- Shows from outside whether a hand-operated gate valve is open or shut: flush with the handwheel when shut, standing out when open.
- Datum: the outer end of the lead screw, which slides without turning. It has an M6 thread in a hole 14.5 mm deep.
- With the valve shut, the handwheel's outer face is 43.1 mm beyond the datum. To open, the screw moves 38.9 mm outward.
- The black handwheel turns round this part. Its centre hole is 9 mm, and air from the drive must be able to escape through it.
- No working load; hands may knock it.
- Room air, below 80 °C.
- Yearly need: 400.

A plain pin on the end of the lead screw shows the valve's true position, because it moves with the screw and needs no mechanism of its own. It is turned from 8 mm bright bar in 6061-T6, whose outside is already to size, and its pale colour stands out against the black wheel.

- **Length.** The 43.1 mm body ends flush with the wheel when shut. Open, it stands out 38.9 mm, and 4.2 mm is still below the wheel's face.
- **Diameter.** 8 mm in a 9 mm hole leaves 0.5 mm all round. The wheel doesn't rub on it, and air can pass.
- **Threaded end.** An M6 stud 11 mm long stays clear of the hole's floor. A 2 mm relief of 4.7 mm diameter lets the shoulder seat squarely on the screw.
- **Edges.** Both ends have 0.5 mm chamfers, so the outer one isn't sharp to the hand.

The part in CadQuery (millimetres):

```python
"""Indicator. Flush with the handwheel when shut; it stands out by the stroke when open."""

from math import acos, asin, atan2, cos, degrees, radians, sin, sqrt
import cadquery as cq

EDGE = 0.5
STUD_L, STUD_NECK, STUD_NECK_L = 11, 4.7, 2  # M6 ends of turned pieces
SEAT_PROUD = 0.5
CASE_T = 37
WALL = 3
MOUTH_X = -259
PLATE_T = 15
ROOM_T = CASE_T - 2 * WALL
JOINT_X = MOUTH_X - PLATE_T
DRIVE_OFF = -54
HUB_AT = 149
HUB_H = 22
RIM_T = 10
DISH = 4
SCREW_AT = 72.5
ENGAGED = 18.5
BOSS_H = 12
INDICATOR_D = 8
GATE_TRAVEL, OVER_CENTRE = 163, 3
ANCHOR_OFF = -82
ANCHOR_H = 13
UPPER_L, PUSH_HOLE = 146, cq.Vector(24.5, 22)  # shut, the stem link lies in line with the stem
LOWER_L = 98
WRIST_OFF = -10
STEM_LINK_L = 22
GATE_T = 7
GATE_GAP, LIFT = 0.05, 2.5  # the seat is the gate's metal stop
PIN_H = 7
TOGGLE_L = 10
TOGGLE_ANGLE = 70


def polar(length, angle):
    return cq.Vector(length * cos(radians(angle)), length * sin(radians(angle)))


def heading(v):
    return degrees(atan2(v.y, v.x))


GATE_Y = SEAT_PROUD + GATE_GAP - ROOM_T / 2
CENTRE = cq.Vector(0, GATE_Y + GATE_T + PIN_H)
HEEL = CENTRE + polar(TOGGLE_L, 180 - TOGGLE_ANGLE)
TOGGLE_FLAT = degrees(asin(sin(radians(TOGGLE_ANGLE)) - LIFT / TOGGLE_L))
OVERRUN = polar(TOGGLE_L, TOGGLE_FLAT).x + HEEL.x
ANCHOR = cq.Vector(JOINT_X + ANCHOR_H, ANCHOR_OFF)
LOCKED = cq.Vector(UPPER_L, 0) + polar(LOWER_L, OVER_CENTRE)
WRIST = cq.Vector(ANCHOR.x + sqrt(LOCKED.Length**2 - (WRIST_OFF - ANCHOR_OFF) ** 2), WRIST_OFF)


def linkage(wrist):
    """The place of the stem pin."""
    span = wrist - ANCHOR
    swing = degrees(acos((UPPER_L**2 + span.Length**2 - LOWER_L**2) / (2 * UPPER_L * span.Length)))
    angle = heading(span) + (-swing if wrist == WRIST else swing)
    push = ANCHOR + polar(PUSH_HOLE.Length, heading(PUSH_HOLE) + angle)
    return cq.Vector(push.x - sqrt(STEM_LINK_L**2 - (push.y - DRIVE_OFF) ** 2), DRIVE_OFF)


FORK = linkage(WRIST)
FORK_OPEN = linkage(WRIST - cq.Vector(GATE_TRAVEL + OVERRUN, 0))
STROKE = round(FORK.x - FORK_OPEN.x, 1)
SCREW_L = BOSS_H + STROKE + ENGAGED
HANDWHEEL_H = HUB_H + DISH + RIM_T
INDICATOR_AT = SCREW_AT + SCREW_L
INDICATOR_L = HUB_AT + HANDWHEEL_H - INDICATOR_AT


def rod(d, start, end):
    return cq.Workplane("XY", origin=(0, 0, start)).circle(d / 2).extrude(end - start)


def stud():
    """An M6 end with its relief, below z = 0."""
    return rod(STUD_NECK, -STUD_NECK_L, 0).union(rod(6, -STUD_L, -STUD_NECK_L))


pin = stud().union(rod(INDICATOR_D, 0, INDICATOR_L))
result = pin.faces("<Z or >Z").edges().chamfer(EDGE)
```
